Two members tie the sides of a reclining chair back together. They also pass the force of its locking struts to the sides.

Positions are from the chair's middle plane and the back's hinge axis.
- Side uprights: inner faces 401 mm apart, 38.1 mm deep fore and aft.
- One member is centred 95 mm above the hinge, the other 625 mm.
- A housing for the struts joins the rear of both members through two 3 mm side sheets, 96.5 mm either side of the middle.
- A 120 mm wide guide plate stands between the two members, flush with their front.
- The moving backrest passes 8 mm ahead of the uprights' front faces.
- Load: the struts push up with 6.2 kN at each side sheet, 75 mm behind the hinge axis, shared by the two members. Both members are centred straight above that axis.
- Both members should be the same piece.
- Volume: 400 a year.

A member as deep as the uprights gives flush faces front and rear, so sheets and plate can be welded on without packing, and the backrest keeps its 8 mm. That leads to 38.1 mm square tube with 3 mm walls, in S235, sawn to 401 mm to fit between the uprights. Square cuts are all it needs.

Each side sheet stands 104 mm from the nearer upright. If the members share the load, each takes 3.1 kN there: 3,100 x 104 = 322 N m, which over about 4,400 mm³ is 73 MPa. If the welds let one member carry everything, it sees 146 MPa, still below the 235 MPa yield.

The struts push 75 mm behind the members' centres. The side sheets turn most of that into a pair of fore-and-aft forces on the two members, which are 530 mm apart: 6,200 x 75 / 530 = 877 N at each sheet. This bends each member by a further 877 x 104 = 91 N m, or 21 MPa. The corners then see about 94 MPa, or 167 MPa if one member carries all the upward force. Both are below the yield.

A closed section also resists the twist that is left from struts pushing behind the member's centre. An open channel of the same size would be far softer in twist. There are no holes, because all neighbours are welded to it.

CAD program (CadQuery, mm):

```python
"""Cross tube, along x, with the origin at its own centre and not at the back's hinge."""

import cadquery as cq

WALL = 3
CORNER = 4
BACK_BAR_X = 213.2
BACK_BAR_W = 25.4
BACK_BAR_D = 38.1
CROSS_TUBE_L = 2 * BACK_BAR_X - BACK_BAR_W

bore = (
    cq.Workplane("XY")
    .box(CROSS_TUBE_L, BACK_BAR_D - 2 * WALL, BACK_BAR_D - 2 * WALL)
    .edges("|X")
    .fillet(CORNER - WALL)
)

tube = (
    cq.Workplane("XY")
    .box(CROSS_TUBE_L, BACK_BAR_D, BACK_BAR_D)
    .edges("|X")
    .fillet(CORNER)
    .cut(bore)
)

result = tube
```
